A gas cabinet of up to 75 kg can hang on an open frame instead of standing on the floor. Design the bracket for its right-hand side; two are fitted per cabinet, 590 mm apart in height, so 600 a year.

Take the cabinet's rear right edge and the bracket's mid-height as datum. The cabinet's rear face has two M5 nuts 16 mm in from the edge, 13 mm above and below. A removable rear cover begins 27 mm in and must come off to the rear while the cabinet hangs.

The frame's upright stands outside the cabinet's width, with its front face 36 mm behind the cabinet's rear face. It carries an M6 stud with nut and washer, 12 mm across, 20 mm outward of the edge. The fitter lifts the cabinet on and lowers it. Nothing may reach more than 70 mm outward.

One bracket a side may take all the weight, 368 N. Indoors, 5 to 40 °C.

The bracket must step back and outward from the cabinet, and hang on a stud. A strip of 2.5 mm 304 stainless, 50 mm high, is laser cut and folded twice into a Z. Passivated and left bare, it has no paint to scrape.

The foot reaches 25 mm in and stops 2 mm short of the cover. The leg runs back along the cabinet's edge and the outer flange turns away from it, so nothing stands behind the cover.

The flange has a keyhole. Its 16 mm entry passes the stud's nut and washer, and a 7 mm slot rises from it. The cabinet drops 15 mm until the stud lies at the slot's top, with 11.5 mm of metal above it.

The stud hangs 36 mm sideways from the screws, which are 26 mm apart. Their couple is 368 × 36 / 26 = 510 N. With half the weight each, an M5 screw sees about 540 N in shear, besides tension from the step back.

The model, in OpenSCAD:

```openscad
// Right tab. Hangs on an open frame's upright, so that the rear cover can still be taken off.

$fn = 96;
eps = 0.01;

BRACKET_SHEET = 2.5;
TAB_H = 50;
TAB_STAND = 36;
TAB_OUT = 38;
TAB_IN = 25;
TAB_CORNER = 6;
TAB_SCREW_IN = 16;
TAB_SCREW_ZS = [-13, 13];
KEYHOLE_D = 16;
KEYHOLE_SLOT = 7;
KEYHOLE_RISE = 15;
KEYHOLE_AT = [20, -5];
CLEAR = 5.5; // M5

function arc(centre, r, from, to, steps = 24) =
    [for (i = [0 : steps])
        let (a = from + (to - from) * i / steps)
        centre + r * [cos(a), sin(a)]];

// Section of the sheet with its two square bends.
module folded(thickness, radius) {
    outer = radius + thickness;
    foot_bend = [-outer, outer];
    top_bend = [outer - thickness, TAB_STAND - outer];
    polygon(concat(
        [[-TAB_IN, 0]],
        arc(foot_bend, outer, 270, 360),
        arc(top_bend, radius, 180, 90),
        [[TAB_OUT, TAB_STAND - thickness], [TAB_OUT, TAB_STAND]],
        arc(top_bend, outer, 90, 180),
        arc(foot_bend, radius, 360, 270),
        [[-TAB_IN, thickness]]
    ));
}

// Front view of the tab, with the free corners rounded.
module outline() {
    hull() {
        translate([-TAB_IN - 1, -TAB_H / 2])
            square([TAB_IN, TAB_H]);
        for (z = [-1, 1])
            translate([TAB_OUT - TAB_CORNER, z * (TAB_H / 2 - TAB_CORNER)])
                circle(TAB_CORNER);
    }
}

module keyhole() {
    circle(d = KEYHOLE_D);
    hull()
        for (z = [0, KEYHOLE_RISE])
            translate([0, z])
                circle(d = KEYHOLE_SLOT);
}

module tab() {
    difference() {
        intersection() {
            linear_extrude(TAB_H, center = true)
                folded(BRACKET_SHEET, BRACKET_SHEET);
            translate([0, TAB_STAND + 1, 0])
                rotate([90, 0, 0])
                    linear_extrude(TAB_STAND + 2)
                        outline();
        }
        translate([KEYHOLE_AT[0], TAB_STAND + eps, KEYHOLE_AT[1]])
            rotate([90, 0, 0])
                linear_extrude(BRACKET_SHEET + 2 * eps)
                    keyhole();
        for (z = TAB_SCREW_ZS)
            translate([-TAB_SCREW_IN, BRACKET_SHEET + eps, z])
                rotate([90, 0, 0])
                    cylinder(h = BRACKET_SHEET + 2 * eps, d = CLEAR);
    }
}

tab();
```
